Eight cables, a loose bundle about 16 mm across, rise through the middle of a robot's base joint, and this part keeps them off a hollow shaft that spins round them at up to 4,000 rpm. It turns with the arm, 170° each way, and is held in a recess of the arm 48 mm wide and 3 mm high, between a lower face, the datum, and a lip with a 42 mm opening. The shaft's bore is 29 mm, and the last spinning parts end 65.5 mm below the datum; the place is dry and greasy, and 800 are made a year.

The cables twist and rub each time the arm turns, so the wall beside them should be smooth, slippery and soft: acetal. In the 29 mm bore a tube of 27 mm outside leaves 1 mm all round to the spinning shaft. A 1.5 mm wall then gives a 24 mm bore, so the 16 mm bundle stays loose.

The tube reaches 67 mm below the datum, 1.5 mm past the last spinning part, so no cable can touch one. A flange 47.9 mm wide and 3 mm thick fills the recess, and the arm's lip traps it without screws. The upper mouth, where the cables bend away, is flared by 2.5 mm; the lower one, in the thin wall, by 0.7 mm.

At this number it is turned from bar. It is bored while the bar is still solid round it, because the thin wall would give way afterwards.

CAD program (CadQuery, mm):

```python
"""J1 cable tube."""

import cadquery as cq

LEAD_IN = 0.5

J1_TUBE = (27, 24, 70, 48, 3)


def cable_tube(tube):
    """The flange lies on z = 0; both mouths are flared for the cables."""
    outside, inside, length, flange, thickness = tube
    rim = (flange - 0.1) / 2
    inner, outer = cq.selectors.RadiusNthSelector(0), cq.selectors.RadiusNthSelector(-1)
    return (
        cq.Workplane("XY")
        .circle(rim)
        .extrude(thickness)
        .faces("<Z").workplane()
        .circle(outside / 2)
        .extrude(length - thickness)
        .faces(">Z").workplane()
        .hole(inside)
        .faces("<Z").edges(inner).chamfer(0.7)
        .faces("<Z").edges(outer).chamfer(0.3)
        .faces(">Z").edges(outer).chamfer(LEAD_IN)
        .faces(">Z").edges(inner).chamfer(2.5)
    )


result = cable_tube(J1_TUBE)
```
